- Swinging arm of a heat-sealing head; an air cylinder pulls it down through 7° to seal.
- Datum: pivot axis; a along the tape, h up, v outward from the tape's edge.
- Pivot: 8 mm stud in two flanged bushes, 12 outside, 6 long behind the flange; the inner flange seats at v 34.
- Link stud: M5 at a 57, h -57; pull up to 108 N along a, at v 22.
- Shoe slide: two 8 mm pins along v, at a 76 and 104, h 36. Each runs in two bushes, 10 outside and 8 long, spanning v 34 to 56. An M4 screw must lock the first pin.
- Trim screw M4 at a 82, h 18, inside an 11 mm spring.
- Terminal plate on h 26, M3 at a 20 and 29; cable clip M4 at a -14.5, h 13; earth screw M5 at a 48, h 17.
- Deck 15 below the pivot, open from a 46 to 116.
- Shoe at 200 °C nearby.
- 150 a year.

The bushes set the thickness. Two 6 mm pivot bushes fill a 12 mm plate. The slide's two 8 mm bushes need more, so two ears thicken the arm to 22 mm there. That leaves 6 mm between the bushes, where the M4 lock screw reaches the pin.

A leg 12 mm wide goes down through the deck to the link stud. At its root, 108 N x 46 mm over 288 mm³ gives 17 MPa, and the pull's 18 mm offset adds 5 MPa in torsion, far below the yield of 6061-T6. The body's underside lies 11 mm below the pivot; with the head raised its rear corner still clears the deck by 1.8 mm.

A 12 mm pocket, 7 mm deep, holds the trim spring and leaves a 5 mm web for the screw.

The arm is milled from aluminium, light to lift, with 3.2 mm radii at the outline's corners. A 12 mm spot face gives the earth ring bare metal.

The model, in build123d:

```python
"""Rear head arm."""

from build123d import *

RIGHT = (1, 0, 0)
DOWN = (0, 0, -1)
FRONT, REAR = SIDES = (-1, 1)  # the track's two sides, as the sign of y
CUT = Mode.SUBTRACT
PITCH = {2.5: 0.45, 3: 0.5, 4: 0.7, 5: 0.8, 6: 1, 8: 1.25, 10: 1.5}
TAP_DRILL = {2.5: 2.05, 3: 2.5, 4: 3.3, 5: 4.2, 6: 5, 8: 6.8, 10: 8.5}
CLEAR = {2.5: 2.9, 3: 3.4, 4: 4.5, 5: 5.5, 6: 6.6}
EARTH_SPOT_D, EARTH_SPOT_T = 12, 0.2  # spot face under an earth ring, masked when the piece is coated
ARM_V, ARM_TOP = (34, 46), 26
EARS, EAR_H, EAR_V, EAR_NOTCH_H, ARM_R = [(65, 85), (95, 115)], (27, 49), 56, 31, 3.2
ARM_OUTLINE = [(-22, -11), (51, -11), (51, -64), (63, -64), (63, 9), (92, 9), (92, 22), (EARS[1][1], 22), (EARS[1][1], EAR_H[1]), (EARS[1][0], EAR_H[1]), (EARS[1][0], EAR_NOTCH_H),
               (EARS[0][1], EAR_NOTCH_H), (EARS[0][1], EAR_H[1]), (EARS[0][0], EAR_H[1]), (EARS[0][0], ARM_TOP), (-6, ARM_TOP), (-6, 13), (-22, 13)]
LEG_PIN, EARTH_SCREW = (57, -57), (48, 17)
LEAD_CLIP = (-14.5, 13)
BLOCK_PLATE_SCREW_A = (20, 29)
BUSH_OD = 12
GUIDE_PINS = [(76, 36), (104, 36)]
SHOE_LOCK_V = (ARM_V[0] + EAR_V) / 2  # between the first pin's bushes
TRIM_SCREW, TRIM_POCKET = (82, 18), 7
TRIM_SPRING = (11, 0.8, 18, 4)
WRAPPED_BUSH_OD = 10  # housing bore
SET_SCREW_BRASS_D = 4  # thread, major diameter


def span(x, y, z, mode=Mode.ADD, r=0, axis=Axis.Z):
    """A block between pairs of coordinates; its edges along axis are rounded by r."""
    low, high = zip(*map(sorted, (x, y, z)))
    block = Solid.make_box(*(b - a for a, b in zip(low, high)), Plane(low))
    add(block.fillet(r, block.edges().filter_by(axis)) if r else block, mode=mode)


def peg(places, way, d, length, mode=Mode.ADD):
    with Locations(*[Plane(p, z_dir=way).location for p in places]):
        Cylinder(d / 2, length, align=(Align.CENTER, Align.CENTER, Align.MIN), mode=mode)


def drill(places, way, d, depth):
    peg(places, way, d, depth, CUT)


def cone(places, way, d, depth, start=0):
    with Locations(*[Plane(p, z_dir=way).offset(start).location for p in places]):
        Cone(d / 2, 0, depth, align=(Align.CENTER, Align.CENTER, Align.MIN), mode=CUT)


def tap(places, way, m, depth):
    """Blind threads; the core hole runs on 2.5 pitches and ends in the drill's point."""
    core, deep = TAP_DRILL[m], depth + 2.5 * PITCH[m]
    drill(places, way, m, depth)
    drill(places, way, core, deep)
    cone(places, way, core, 0.3 * core, deep)


def earth_spot(place, way):
    drill([place], way, EARTH_SPOT_D, EARTH_SPOT_T)


def on_head(places, y):
    return [(a, y, h) for a, h in places]


s = REAR

inner, outer, way = s * ARM_V[0], s * ARM_V[1], (0, s, 0)
thick = ARM_V[1] - ARM_V[0]
with BuildPart() as arm:
    with BuildSketch(Plane.XZ.offset(-inner)) as side:
        Polygon(*ARM_OUTLINE, align=None)
        fillet(side.vertices(), ARM_R)
    extrude(amount=thick, dir=way)
    for ear in EARS:
        span(ear, (outer, s * EAR_V), EAR_H, r=ARM_R, axis=Axis.Y)
    drill([(0, inner, 0)], way, BUSH_OD, thick)
    drill(on_head([LEG_PIN], inner), way, 5, thick)
    drill(on_head([EARTH_SCREW], inner), way, 5, thick)
    earth_spot(*on_head([EARTH_SCREW], outer), (0, -s, 0))
    drill(on_head(GUIDE_PINS, inner), way, WRAPPED_BUSH_OD, EAR_V - ARM_V[0])
    drill([(EARS[0][0], s * SHOE_LOCK_V, GUIDE_PINS[0][1])], RIGHT, SET_SCREW_BRASS_D, GUIDE_PINS[0][0] - EARS[0][0])
    drill(on_head([TRIM_SCREW], outer), (0, -s, 0), CLEAR[4] - 0.3, thick)
    drill(on_head([TRIM_SCREW], inner), way, TRIM_SPRING[0] + 1, TRIM_POCKET)
    tap(on_head([LEAD_CLIP], (inner + outer) / 2), DOWN, 4, 8)
    tap([(a, (inner + outer) / 2, ARM_TOP) for a in BLOCK_PLATE_SCREW_A], DOWN, 3, 6)

result = arm.part
```
